A solenoid swings a drumstick arm by pulling on a crank. Between plunger and crank sits this link.

- It turns on two 3 mm steel pins, 22 mm apart.
- One pin crosses a 3.3 mm slot in the plunger, the other a 3.5 mm slot in the crank. Each slot's floor lies 5 mm from its pin's centre.
- The crank is 8 mm high, 4 mm to each side of its pin. At rest the link leans toward the floor of the crank's slot, 14.7° from square to the crank.
- The pull reaches 20 N; the crank turns 24° a stroke.
- It works three strokes a second through a whole concert, beside a microphone, and nobody will oil it.
- Slack at the pins delays the stroke and rattles.

The workshop needs 150 a year.

Quiet running without oil on steel pins points to acetal. The load allows it: 20 N on a 3 × 3 mm eye is 2.2 MPa, and the two 1.95 mm walls beside a hole carry 1.7 MPa.

The link is a plain slot shape, 7 mm wide with round ends, laser cut from 3 mm sheet. That thickness leaves 0.3 mm in all in the narrower slot. The 3.5 mm end radius clears both slot floors by 1.5 mm as the crank turns. The link's straight edge comes closer: at rest it passes the corner of the crank slot's floor, on the plunger's side, at 5 cos 14.7° − 4 sin 14.7° − 3.5 = 0.3 mm. So the link must not be made wider.

A laser's edge is too rough and tapered for a bearing, so the eyes are drilled and reamed to 3.1 mm. A tenth of a millimetre lets them turn freely without much rattle. Both have a small lead-in on one face for the pins.

The part in CadQuery (millimetres):

```python
"""Link."""

import cadquery as cq

PIN_RUN = 3.1
LINK_L = 22
LINK_W = 7
LINK_T = 3
LEAD_IN = 0.3  # The chamfer at the mouth of a hole.

link = (
    cq.Workplane("XY")
    .slot2D(LINK_L + LINK_W, LINK_W)
    .extrude(LINK_T)
    .faces(">Z")
    .workplane(origin=(0, 0, LINK_T))
    .pushPoints([(-LINK_L / 2, 0), (LINK_L / 2, 0)])
    .cskHole(PIN_RUN, PIN_RUN + 2 * LEAD_IN, 90)
)

result = link
```
